A motor cradle hangs on a 19.05 mm plate that sits in a slot between two ears. One M8 bolt runs through all three. Tightening it must lock the plate against the near ear without bending the far ear inwards; this part passes the bolt's force through the far ear.

- The slot is 0.8 mm wider than the plate.
- The far ear is 28.6 mm thick and has a plain 12 mm hole.
- An M8 lock nut, 13 mm across flats, tightens from outside the far ear.
- The bolt pulls with up to 8 kN.
- The part must slide freely in the ear, and be removable by hand when the bolt is out.

One is needed in each robot, 20 a year.

The bolt's force has to reach the plate without touching the ear, so the part is a sleeve that is longer than its hole. It bridges the 0.8 mm gap inside and stands about 0.8 mm proud outside: 28.6 + 0.8 + 0.8 = 30.2 mm. The nut then bears on the sleeve alone.

The outside is 11.95 mm, which leaves 0.05 mm to slide in the 12 mm hole. The 8.4 mm bore passes the bolt. That leaves a ring of 57 mm², and 8 kN on it gives about 140 MPa. Aluminium could carry that, but its end would mark under the turning nut, so I choose stainless 303.

It is turned to 11.95 mm, drilled and parted off bar, then faced to length, since the length decides whether the joint clamps.

The part in CadQuery (millimetres):

```python
"""Pivot sleeve."""

import cadquery as cq

THICK = 7.94
SLAB = 19.05
CLEAR = {3: 3.4, 4: 4.5, 5: 5.5, 6: 6.6, 8: 8.4}
CRADLE_W = 62
BASE_W = CRADLE_W + 2 * THICK
PIVOT_SLEEVE_D, PIVOT_PLAY = 12, 0.8  # the sleeve slides in the far ear, so the bolt squeezes the plate

PIVOT_SLEEVE_L = round((BASE_W - SLAB) / 2 + PIVOT_PLAY, 1)
outside = PIVOT_SLEEVE_D - 0.05
inside = CLEAR[8]
length = PIVOT_SLEEVE_L

result = cq.Workplane("XY").circle(outside / 2).circle(inside / 2).extrude(length)
```
